A power bank's two half shells leave a window in their end wall, 50.8 mm wide at the joint and 9.75 high, with ends that lean in by 3°. This panel fills it round three sockets and must not be pushed in or pulled out with a plug. From the window's centre and the wall's outer face: two USB-A mouths, 14.5 x 7 mm, sit at x = ±15, 0.2 mm deep; a micro-B mouth, 8 x 3, sits 1.6 mm below centre, 0.4 deep. Its 1 mm circuit board has a 10 mm wide tongue, centred 3.35 mm below centre, that comes to 1.1 mm from the face. The wall is 2 mm thick. Ribs in both shells stand 1.6 mm behind the face at x = ±6.5, ±14 and ±22. A lithium cell is inside, so flame class V-0 applies. 10,000 a year.

V-0 and thin webs point to PC-ABS, moulded. The face is 50 x 9.6 mm, just inside the window. Its openings clear the socket mouths by 0.2 mm all round, which leaves 1.1 mm of web above and below the big ones.

Webs that thin can't take a plug's push alone. At 1.5 mm thick the panel stands 0.1 mm in front of the shells' ribs, which catch it along both edges. Against pulling, each end has a post running back past the wall and an ear that reaches 1.6 mm out behind it. The panel therefore goes in before the shells close, and needs no screw or glue.

The board's tongue comes closer to the face than the panel's back, so a pocket 10.4 mm wide and 0.5 deep makes room and still leaves 1 mm in front of it.

The model, in CadQuery:

```python
"""Port panel. The face lies on z = 0 and looks toward -z, and +y points down in the power bank; two ears catch behind the shells' wall, and the shells' ribs stand behind its edges."""

import cadquery as cq

UP = (True, True, False)
BANK_L = 136
BANK_WALL = 2
PANEL_W, PANEL_H, PANEL_T, PANEL_EAR, PANEL_EAR_T, PANEL_PLAY = 50, 9.6, 1.5, 1.6, 1.3, 0.1
PORT_X, PORT_PLAY = 15, 0.4
BANK_BOARD_T = 1
BANK_BOARD_Z = -3.85
USB_A_FLARE = (14.5, 0.55, 7)
MICRO_SIZE = (7.5, 5, 2.5)
MICRO_FLARE = (8, 0.6, 3)
MICRO_EDGE_Y = 0.7
MICRO_FRONT = 0.4 - BANK_L / 2
MICRO_Z, TONGUE_W = BANK_BOARD_Z + BANK_BOARD_T + MICRO_SIZE[2] / 2, 10


def tongue_pocket():
    """In the panel's back, for the tongue of the board that carries the charging socket."""
    return (
        cq.Workplane("XY")
        .box(TONGUE_W + PORT_PLAY, BANK_BOARD_T + PORT_PLAY, PANEL_T, centered=UP)
        .translate((0, -BANK_BOARD_Z - BANK_BOARD_T / 2, BANK_L / 2 + MICRO_FRONT + MICRO_EDGE_Y - PANEL_PLAY))
    )


def port(flare, radius, x, y):
    """A rounded opening through the panel, for a socket's flare."""
    return (
        cq.Workplane("XY")
        .box(flare[0] + PORT_PLAY, flare[2] + PORT_PLAY, PANEL_T, centered=UP)
        .edges("|Z")
        .fillet(radius)
        .translate((x, y, 0))
    )


panel = (
    cq.Workplane("XY")
    .box(PANEL_W, PANEL_H, PANEL_T, centered=UP)
    .cut(port(USB_A_FLARE, 0.4, -PORT_X, 0))
    .cut(port(USB_A_FLARE, 0.4, PORT_X, 0))
    .cut(port(MICRO_FLARE, 0.8, 0, -MICRO_Z))
    .cut(tongue_pocket())
)
for hand in (-1, 1):
    post = (
        cq.Workplane("XY")
        .box(2, PANEL_H, BANK_WALL + 0.2 + PANEL_EAR_T - PANEL_T, centered=UP)
        .translate((hand * (PANEL_W / 2 - 1), 0, PANEL_T))
    )
    ear = (
        cq.Workplane("XY")
        .box(PANEL_EAR, PANEL_H, PANEL_EAR_T, centered=UP)
        .translate((hand * (PANEL_W + PANEL_EAR) / 2, 0, BANK_WALL + 0.2))
    )
    panel = panel.union(post).union(ear)

result = panel
```
